This is the rear strip of the cover over a gantry's left leg. It closes the back and top and keeps hands off a belt.

Datum: the cover's outer, front, lower corner; x inboard, y rearward, z up.

- The leg stands on a plate with its top at z 0, reaching y 620 and x 335. Bellows start behind y 620.
- The beam's end is at x 85, spanning y 200 to 450, top at z 560.
- A cable chain's loop dips into the cover from above: y 253 to 373, underside z 565, as far out as x 62.
- A running belt with its pulleys lies below it: x 25 to 63, top about z 423. No hand may reach it past the chain.
- The front strip ends in a wall at y 241 to 243, down to z 562.
- An inner sheet meets this strip at x 330 behind y 455, and steps out to x 217 at y 455. In front of that the strip need reach no further than x 217. From y 243 to 455 no inner sheet stands at x 217.
- Its outer edge joins a flat side plate.
- 24 a year.

From the foot plate up, the strip follows the cover's edge: plumb at y 620 to z 570, sloping forward to z 690, level to y 377, then down into the chain's opening and forward along its floor. That is four bends, and a flange behind the chain makes a fifth, all in one 1.9 mm S235 blank, laser-cut and folded, so the guard has no loose piece.

The wall at y 377 leaves 4 behind the chain. The floor's top is at z 562, 3 below the loop, and it runs forward to the front strip. It closes the space over the belt against a hand in the chain's opening.

Behind that wall a plain strip lets a hand through. At x 217 it is open from y 379 to 455, 76 wide and 128 high above the beam, and from there a hand passes over the beam's end and down to the belt. So a flange hangs from the top at x 217, from y 383 to 453 and down to z 563. It leaves 4 to the wall, 2 to the inner sheet and 3 over the beam. A slit 2 wide at each end of its bend keeps the sheet from tearing there. In front of the chain the cover has a gap of its own over the beam, 41 wide and 74 high, which the inner sheet there must close.

The floor is only 82 wide and stops 3 short of the beam's end, since the beam itself shuts the rest. Elsewhere the strip is 217 wide over the beam and 330 behind it, where it has to cover the foot plate. The bends also stiffen the thin sheet.

CAD program (CadQuery, mm):

```python
"""Left rear wrap. Its last flange floors the notch as far as the end of the beam, and keeps hands from the Y belt below; so does the one that hangs behind the notch."""

import cadquery as cq

SKIN = 1.9  # covers and panels
SEAM = 3  # between panels
BEAM_HALF = 1215
SHOE_L = 620
COVER_X, COVER_W, COVER_WIDE, COVER_H, COVER_STEP = 1300, 217, 330, 690, 455  # y and z from the cover's front foot
COVER_PROFILE = [(SHOE_L, 0), (SHOE_L, 570), (530, COVER_H), (95, COVER_H), (0, 556), (0, 0)]
TOE_HIGH = 130
NOTCH, NOTCH_LOW = (243, 377), 562  # for the loop of the Y chain
GUARD_YS, GUARD_LOW, GUARD_SLIT = (383, 453), 563, 2  # flange behind the notch, 3 above the beam; slits at the ends of its bend


def brick(x, y, z):
    """A block between two values on each axis."""
    return cq.Workplane(origin=(min(x), min(y), min(z))).box(
        max(x) - min(x), max(y) - min(y), max(z) - min(z), centered=False
    )


def inset(points, t):
    """The line that runs t to the left of one through the points."""
    ways = [(cq.Vector(*b) - cq.Vector(*a)).normalized() for a, b in zip(points, points[1:])]
    lefts = [cq.Vector(-w.y, w.x) for w in (ways[0], *ways, ways[-1])]
    shifts = [(a + b) * (t / (1 + a.dot(b))) for a, b in zip(lefts, lefts[1:])]
    return [(p[0] + s.x, p[1] + s.y) for p, s in zip(points, shifts)]


def bent(plane, points, t, length):
    """A bent sheet that lies to the left of the points; the inside radii are one thickness."""
    other = inset(points, t)
    sheet = cq.Workplane(plane).polyline([*points, *other[::-1]]).close().extrude(length)
    for k in range(1, len(points) - 1):
        before = cq.Vector(*points[k]) - cq.Vector(*points[k - 1])
        after = cq.Vector(*points[k + 1]) - cq.Vector(*points[k])
        turns_left = before.cross(after).z > 0
        for corner, radius in ((points[k], t + t * turns_left), (other[k], t + t * (not turns_left))):
            middle = plane.toWorldCoords((*corner, length / 2)).toTuple()
            sheet = sheet.edges(cq.selectors.NearestToPointSelector(middle)).fillet(radius)
    return sheet


# a strip that follows the profile over the leg, wider behind the beam
profile = [*COVER_PROFILE[:3], (NOTCH[1], COVER_H), (NOTCH[1], NOTCH_LOW), (NOTCH[0] - SKIN, NOTCH_LOW)]
wrap = bent(cq.Plane.named("YZ"), profile, SKIN, COVER_WIDE)
wrap = wrap.cut(brick((COVER_W, COVER_WIDE), (0, COVER_STEP), (TOE_HIGH, COVER_H)))
wrap = wrap.cut(
    brick((COVER_X - BEAM_HALF - SEAM, COVER_W), (NOTCH[0] - SKIN, NOTCH[1] + SKIN), (NOTCH_LOW - SKIN, NOTCH_LOW + 2 * SKIN))
)

# the top's edge makes way for the guard flange's bend and its slits
wrap = wrap.cut(
    brick((COVER_W - 2 * SKIN - 1, COVER_W), (GUARD_YS[0] - GUARD_SLIT, GUARD_YS[1] + GUARD_SLIT), (COVER_H - 2 * SKIN, COVER_H))
)
guard = bent(
    cq.Plane.named("XZ", (0, GUARD_YS[0], 0)),
    [(COVER_W, GUARD_LOW), (COVER_W, COVER_H), (COVER_W - 4 * SKIN, COVER_H)],
    SKIN,
    GUARD_YS[0] - GUARD_YS[1],
)

result = wrap.union(guard)
```
